Four of these are needed each year. Each couples a robot's drive wheel to a toothed belt, HTD 5M, 15 mm wide, and must have 42 teeth to match its partner.

Datum: the wheel hub's end face, 60 mm across.
- A pilot 36 mm across stands 2 mm proud of it.
- Six pilot holes for 4.8 × 25 mm thread-forming screws lie on a 47.6 mm circle; the hub takes 15 mm of each screw.
- A ball bearing, 28.575 mm outside, ends flush with the pilot. Keep its outer ring from walking out, but touch nothing within 17 mm diameter. A fixed 14 mm spacer passes through the middle.
- The belt's centre runs 9.5 mm from the datum.
- A chassis rail stands 24.7 mm from the datum.

Worst torque is 8.7 N m, reversing, with knocks. Indoors, dry.

At 8.7 N m the belt pulls 8.7 / 0.0334 = 260 N, and each of the six screws carries 8.7 / (6 × 0.0238) = 61 N. Nylon can take that. Printing in PA12 powder forms teeth, flanges and pockets in one step, with no cutter for the tooth form.

The toothed lane is 16 mm wide between two 1.5 mm flanges, which makes 19 mm in all and leaves 5.7 mm to the rail. The flanges stand 3.5 mm above the teeth.

A 36.3 mm recess, 2.2 mm deep, centres the part on the pilot. The 26 mm bore covers the rim of the bearing's outer ring and stays clear of the inner ring and the spacer.

The screws sit in 10 mm pockets over a 10 mm web. That sinks their heads and leaves 15 mm of each screw for the hub.

The part in FreeCAD (millimetres):

```python
"""Wheel pulley."""

import math
import FreeCAD as App
import Part
from FreeCAD import Vector

Z = Vector(0, 0, 1)
HUB_SCREW_HOLE = 5.1
HUB_PILOT_D = 36
HUB_PILOT_H = 2
SCREW_CIRCLE, HUB_SCREWS = 47.6, 6
BELT_PITCH = 5
PITCH_LINE = 0.57
WHEEL_TEETH = 42
WHEEL_PULLEY_R = WHEEL_TEETH * BELT_PITCH / math.tau - PITCH_LINE
GROOVE_R, GROOVE_DEPTH, GROOVE_FLANK, GROOVE_TIP_R = 1.65, 2.2, 6, 0.5  # the HTD 5M groove: root, depth, lean of the flanks, tips
LANE_W, FLANGE_T, FLANGE_RISE, PULLEY_BORE, PULLEY_WEB, PULLEY_POCKET_D = 16, 1.5, 3.5, 26, 10, 10
LANE_STEP = LANE_W + FLANGE_T


def polar(radius, angle, centre=Vector(0, 0, 0)):
    return centre + Vector(radius * math.cos(math.radians(angle)), radius * math.sin(math.radians(angle)), 0)


SCREW_SPOTS = [polar(SCREW_CIRCLE / 2, 360 * k / HUB_SCREWS) for k in range(HUB_SCREWS)]


def holes(d, depth, mouths, out=Z):
    """Holes from the points of a face that looks toward out."""
    return [Part.makeCylinder(d / 2, depth, mouth, -out) for mouth in mouths]


def toothed_lane(radius, teeth, z):
    lean = 90 + GROOVE_FLANK
    root = Vector(radius - GROOVE_DEPTH + GROOVE_R, 0, 0)

    # The tip's arc touches both the flank and the outer circle
    reach = root.x * math.cos(math.radians(lean)) + GROOVE_R + GROOVE_TIP_R
    tip_angle = lean - math.degrees(math.acos(reach / (radius - GROOVE_TIP_R)))
    tip = polar(radius - GROOVE_TIP_R, tip_angle)

    foot = polar(GROOVE_R, lean, root)
    flank_end = polar(GROOVE_TIP_R, lean - 180, tip)
    tip_mid = polar(GROOVE_TIP_R, (lean - 180 + tip_angle) / 2, tip)
    tip_end = polar(radius, tip_angle)

    def low(p):
        return Vector(p.x, -p.y, p.z)

    step = 360 / teeth
    tooth = [
        Part.Arc(low(tip_end), low(tip_mid), low(flank_end)).toShape(),
        Part.LineSegment(low(flank_end), low(foot)).toShape(),
        Part.Arc(low(foot), root - Vector(GROOVE_R, 0, 0), foot).toShape(),
        Part.LineSegment(foot, flank_end).toShape(),
        Part.Arc(flank_end, tip_mid, tip_end).toShape(),
        Part.Arc(tip_end, polar(radius, step / 2), polar(radius, step - tip_angle)).toShape(),
    ]
    edges = [edge.rotated(Vector(0, 0, 0), Z, k * step) for k in range(teeth) for edge in tooth]
    profile = Part.Face(Part.Wire(edges))
    return profile.translated(Vector(0, 0, z))


width = LANE_STEP + FLANGE_T
top = Vector(0, 0, width)

piece = toothed_lane(WHEEL_PULLEY_R, WHEEL_TEETH, FLANGE_T).extrude(Vector(0, 0, LANE_W))
for z in (0, LANE_STEP):
    piece = piece.fuse(Part.makeCylinder(WHEEL_PULLEY_R + FLANGE_RISE, FLANGE_T, Vector(0, 0, z)))
piece = piece.removeSplitter()

screw_mouths = [spot + top for spot in SCREW_SPOTS]
for tools in (
    holes(PULLEY_BORE, width, [top]),
    holes(HUB_PILOT_D + 0.3, HUB_PILOT_H + 0.2, [Vector(0, 0, 0)], -Z),
    holes(HUB_SCREW_HOLE, width, screw_mouths),
    holes(PULLEY_POCKET_D, width - PULLEY_WEB, screw_mouths),
):
    piece = piece.cut(tools)

result = piece.removeSplitter()
Part.show(result)
```
